Inside a drone's hull, the flight controller and its power module need a level base above the power wiring. Datum: hull centre, y toward the tail.

1. Four posts with M3 threads stand at x = ±48, y = ±28.
2. The controller is 46 × 68 mm and 75 g, centred on the datum. The power module is 40 × 22 mm and 25 g, centred at y = −49. Both are held with foam tape.
3. Four battery leads, 8.5 mm thick, arch up at x = ±10 and ±30 behind y = 40 and must not rub.
4. Other parts of the frame begin 96 mm from the centre.
5. Under cover, −20 to 50 °C, with rotor vibration.

Quantity: 150 a year.

Two taped units of 100 g in all need only a flat plate on four posts. I cut it by laser from 1.52 mm 5052 sheet, with no bends and no tool.

The plate is 112 × 124 mm with 10 mm corners. That takes both units in line, from y = −60 to 34, and its corners end 79 mm from the centre, well clear of the frame.

At the tail edge a notch 84 mm wide reaches in to y = 40. The outer leads end at x = ±34, so they have nearly 8 mm on each side, and the controller keeps 6 mm of plate behind it. The four post holes are 3.4 mm. Two slots of 36 × 14 mm lie at x = ±40, clear of the posts.

CAD program (build123d, mm):

```python
"""Control tray."""

from build123d import *

M3 = 3
CLEAR = {3: 3.4, 4: 4.5, 5: 5.5, 6: 6.6}
COLUMNS = [(x, y) for x in (-48, 48) for y in (-28, 28)]
DECK_T, DECK_SIZE = 1.52, (112, 124)  # control tray


def control_tray_face():
    with BuildSketch() as face:
        RectangleRounded(*DECK_SIZE, 10)
        with Locations((0, DECK_SIZE[1] / 2)):
            RectangleRounded(84, 44, 6, mode=Mode.SUBTRACT)  # the battery leads pass here
        with Locations(*COLUMNS):
            Circle(CLEAR[M3] / 2, mode=Mode.SUBTRACT)
        with Locations((-40, 0), (40, 0)):
            SlotOverall(36, 14, rotation=90, mode=Mode.SUBTRACT)
    return face.sketch


face = control_tray_face()
thickness = DECK_T

with BuildPart() as plate:
    extrude(face, amount=thickness)

result = plate.part
```
